- Needed: 500 a year, one per robot. It drives the screw nut that raises and lowers the tool shaft, and is also the landing for the shaft's upper stop.
- Datum: shaft axis and the seat of the nut's bearing flange.
- Nut: 32 mm diameter, end face 16 mm up, six M3 threads 10 mm deep on a 25 mm circle; a 16 mm shaft passes through.
- Belt: HTD 3M, 9 mm wide, centred 22.85 mm up, from a flanged 44-tooth pulley. The nut turns at the same speed, up to about 4,410 rpm.
- Stop: a 30 mm urethane washer on the shaft lands on top, 30 mm up.
- Screw heads below reach 10 mm up, on a 56 mm circle.
- Two posts stand 28 mm from the axis, 8 mm across flats.
- Peak torque 0.96 N m.

Equal speed fixes 44 teeth. Peak pull is 0.96 N m / 21 mm = 46 N, so strength is no issue; running true at over 4,000 rpm is. The part is cut from 6061 toothed stock, held by its teeth, with hub, seat and bore turned in one chucking.

A 3 mm deep seat centres it on the nut. The 4 mm hub below, 37 mm across, lifts the teeth to the belt's level, and the 13 mm of teeth leave 1.3 mm or more beyond each belt edge. The belt's back runs at 21.8 mm radius and clears the posts by at least 1.5 mm.

The stop washer lands on the top face, so the M3 heads sit in 3.5 mm counterbores, 0.5 mm below it. The 17 mm bore clears the shaft.

CAD program (build123d, mm):

```python
"""Lift pulley; z = 0 is its underside, 13 mm above the seat of the nut's bearing flange."""

import math
from collections import namedtuple
from build123d import *

UP, DOWN = (Align.CENTER, Align.CENTER, Align.MIN), (Align.CENTER, Align.CENTER, Align.MAX)
LEAD_IN = 0.5
FIT = 0.02
CLEARANCE = {3: 3.4, 4: 4.5, 5: 5.5, 6: 6.6, 8: 9}  # ISO 273 medium
COUNTERBORE = {3: 6, 4: 7.5, 5: 11, 6: 11}  # that for M5 takes a washer
SUNK_HEAD = 2.24  # ISO 10642: head over thread
REAM_STOCK = 0.2
Holes = namedtuple("Holes", "kind face at d depth through pitch step", defaults=(False, 0, 0))


def face(normal, at):
    """A face of a piece, square to an axis; points on it are given as (x, y), (y, z) or (x, z)."""
    return normal, at


def spots(holes):
    """The mouth of each hole, its z pointing out of the piece."""
    (sign, axis), at = holes.face
    normal = Vector(*[float(sign + "1") * (axis == name) for name in "XYZ"])
    return [Plane({"X": (at, u, v), "Y": (u, at, v), "Z": (u, v, at)}[axis], z_dir=normal).location for u, v in holes.at]


def clear(on, at, thread, depth, counterbore=0):
    return Holes("clear", on, at, thread, depth, True, step=counterbore)


def plain(on, at, d, depth, through=True):
    return Holes("plain", on, at, d, depth, through)


def seat(on, at, d, depth, through=False):
    """A bored H7 seat with its lead-in."""
    return Holes("seat", on, at, d, depth, through)


def core_depth(holes):
    return holes.depth + (0 if holes.through else 0.6 if holes.kind == "ream" else 2 * holes.pitch)


def cut(*patterns):
    """Takes patterns of holes out of the piece that is being built."""
    for holes in patterns:
        with Locations(*spots(holes)):
            d = CLEARANCE[holes.d] if holes.kind in ("clear", "sunk") else holes.d
            Cylinder(d / 2, holes.depth, align=DOWN, mode=Mode.SUBTRACT)
            if holes.kind == "tap" and not holes.through:
                Cylinder((d - holes.pitch) / 2, core_depth(holes), align=DOWN, mode=Mode.SUBTRACT)
            if holes.kind == "ream" and not holes.through:
                Cylinder(round(d - REAM_STOCK, 1) / 2, core_depth(holes), align=DOWN, mode=Mode.SUBTRACT)
            if holes.step:
                Cylinder(COUNTERBORE[holes.d] / 2, holes.step, align=DOWN, mode=Mode.SUBTRACT)
            if holes.kind == "sunk":
                head = SUNK_HEAD * holes.d / 2
                Cone(1, head, head - 1, align=DOWN, mode=Mode.SUBTRACT)
            if holes.kind == "seat":
                Cone(d / 2 - LEAD_IN, d / 2 + LEAD_IN, 2 * LEAD_IN, align=DOWN, mode=Mode.SUBTRACT)


def polar(radius, angle, centre=(0, 0)):
    return centre[0] + radius * math.cos(math.radians(angle)), centre[1] + radius * math.sin(math.radians(angle))


def ring(d, count, first=0, centre=(0, 0)):
    return [polar(d / 2, first + k * 360 / count, centre) for k in range(count)]


CENTRE = (0, 0)
Nut = namedtuple("Nut", "d length circle")
SCREW_NUT = Nut(32, 40, 25)
BELT_PITCH = 3
BELT_LAND = 0.38
Form = namedtuple("Form", "name depth root_r flank tip_r tooth")  # a pulley's groove; the last field is the belt's tooth, not used here
HTD_3M = Form("HTD 3M", 1.28, 0.88, 6, 0.3, [(0.2, 1.18), (0.62, 0.94), (0.86, 0.45), (0.93, 0)])  # good for 11 N a mm of width
Belt = namedtuple("Belt", "form width teeth nut_teeth motor_teeth hub_l")
LIFT_BELT = Belt(HTD_3M, 9, 156, 44, 44, 7.5)
PULLEY_BORE = 17
LIFT_PULLEY_H = 17
LIFT_PULLEY_SUNK = 3
LIFT_PULLEY_HUB = (37, 4)
LIFT_PULLEY_SEAT = seat(face("-Z", 0), [CENTRE], SCREW_NUT.d + FIT, LIFT_PULLEY_SUNK)
LIFT_PULLEY_HOLES = clear(face("+Z", LIFT_PULLEY_H), ring(SCREW_NUT.circle, 6), 3, LIFT_PULLEY_H - LIFT_PULLEY_SUNK, 3.5)


def pitch_radius(teeth):
    return teeth * BELT_PITCH / (2 * math.pi)


def tip_diameter(teeth):
    return 2 * (pitch_radius(teeth) - BELT_LAND)


def toothed_section(form, teeth):
    """The section of pulley stock."""
    tip = tip_diameter(teeth) / 2
    root = (tip - form.depth + form.root_r, 0)
    foot = polar(form.root_r, 90 + form.flank, root)
    mouth = polar(form.depth, form.flank, foot)
    with BuildSketch() as groove:
        with BuildLine():
            Polyline(foot, mouth, (mouth[0], -mouth[1]), (foot[0], -foot[1]))
            ThreePointArc((foot[0], -foot[1]), (tip - form.depth, 0), foot)
        make_face()
    with BuildSketch() as section:
        Circle(tip)
        with PolarLocations(0, teeth):
            add(groove.sketch, mode=Mode.SUBTRACT)
        fillet([v for v in section.vertices() if math.hypot(v.X, v.Y) > tip - 0.01], form.tip_r)
    return section.sketch


hub, hub_h = LIFT_PULLEY_HUB
with BuildPart() as pulley:
    Cylinder(hub / 2, hub_h, align=UP)
    extrude(Pos(0, 0, hub_h) * toothed_section(LIFT_BELT.form, LIFT_BELT.nut_teeth), LIFT_PULLEY_H - hub_h, dir=(0, 0, 1))
    cut(LIFT_PULLEY_SEAT, plain(face("-Z", 0), [CENTRE], PULLEY_BORE, LIFT_PULLEY_H))
    cut(LIFT_PULLEY_HOLES)

result = pulley.part
```
